We need the pivot on which a clamp's hand lever turns between the two cheeks of a link. It is fitted once and never taken out.

- Cheeks: 1.5 mm stainless strip, 16.3 mm apart inside and 19.3 mm over their outer faces.
- Holes: 4.7 mm in the front cheek, 3.6 mm in the rear one.
- Lever: 16 mm wide with a 4.6 mm hole. It must keep its 0.3 mm of end play after fitting.
- Load: up to 480 N across the pivot, shared by the two cheeks, while the lever swings through 178°.
- Surroundings: room air, alcohol wiping, no grease, -15 to 130 °C.
- Quantity: 10,000 a year.

Fitting must not pinch the cheeks together, so this is a shoulder rivet. A 4.5 mm shank passes the front cheek and the lever and ends on the inner face of the rear cheek, 17.8 mm from the head. Only the 3.5 mm tail goes through the rear cheek, where its hollow end is rolled over to 5.5 mm. The shoulder takes the setting force, and the lever stays free.

Soft C10C steel is cold headed and zinc plated. The tail's hollow is shallow, with a 0.6 mm wall that rolls easily. It starts only 0.8 mm inside the cheek's outer face, so the tail is solid at the shear plane: 240 N / 9.6 mm² = 25 MPa.

With the load spread over the lever's width, the shank bends under 240 N x 4.9 mm, which gives about 130 MPa. The domed head is 7.8 mm across and 2 mm high, so it covers the 4.7 mm hole.

CAD program (FreeCAD, mm):

```python
"""Lever rivet."""

import math

import FreeCAD as App
import Part
from FreeCAD import Vector

SHEET = 1.5
LINK_W = 19.3
LEVER_RIVET = (7.8, 2, LINK_W - SHEET, LINK_W)
SHANK_D, TAIL_D = 4.5, 3.5
HEAD_RIM, NECK_R = 0.3, 0.2
TAIL_WALL, TAIL_DEPTH, TAIL_ROLL, TAIL_H = 0.6, 0.8, 1, 0.8  # hollow tail


def outline(*corners):
    """Edges on the XZ plane through square corners: ((x, z), corner radius)."""
    points = [Vector(x, 0, z) for (x, z), _ in corners]
    edges = []
    here = points[0]
    for i in range(1, len(points) - 1):
        point, radius = points[i], corners[i][1]
        if radius:
            back = (points[i - 1] - point).normalize() * radius
            ahead = (points[i + 1] - point).normalize() * radius
            middle = point + (back + ahead) * (1 - math.sqrt(0.5))
            edges.append(Part.makeLine(here, point + back))
            edges.append(Part.Arc(point + back, middle, point + ahead).toShape())
            here = point + ahead
        else:
            edges.append(Part.makeLine(here, point))
            here = point
    edges.append(Part.makeLine(here, points[-1]))
    return edges


def rivet(head_d, head_h, shoulder, grip):
    """Domed head on z = 0. The last piece of the grip is held between the shoulder and the rolled rim of the hollow tail."""
    shank, tail = SHANK_D / 2, TAIL_D / 2
    bore, roll = tail - TAIL_WALL, tail + TAIL_ROLL
    edges = outline(((head_d / 2, HEAD_RIM), 0), ((head_d / 2, 0), 0),
                    ((shank, 0), NECK_R), ((shank, -shoulder), 0), ((tail, -shoulder), 0),
                    ((tail, -grip), 0), ((roll, -grip), 0), ((roll, -grip - TAIL_H), TAIL_WALL),
                    ((bore, -grip - TAIL_H), TAIL_WALL), ((bore, TAIL_DEPTH - grip), 0),
                    ((0, TAIL_DEPTH - grip), 0), ((0, head_h), 0))
    radius = dome_radius(head_d, head_h)
    half = math.asin(head_d / 2 / radius) / 2
    middle = Vector(radius * math.sin(half), 0, head_h - radius * (1 - math.cos(half)))
    edges.append(Part.Arc(Vector(0, 0, head_h), middle, Vector(head_d / 2, 0, HEAD_RIM)).toShape())
    return Part.Face(Part.Wire(edges)).revolve(Vector(0, 0, 0), Vector(0, 0, 1), 360)


def dome_radius(head_d, head_h):
    rise = head_h - HEAD_RIM
    return (head_d**2 / 4 + rise**2) / (2 * rise)


result = rivet(*LEVER_RIVET)
Part.show(result)
```
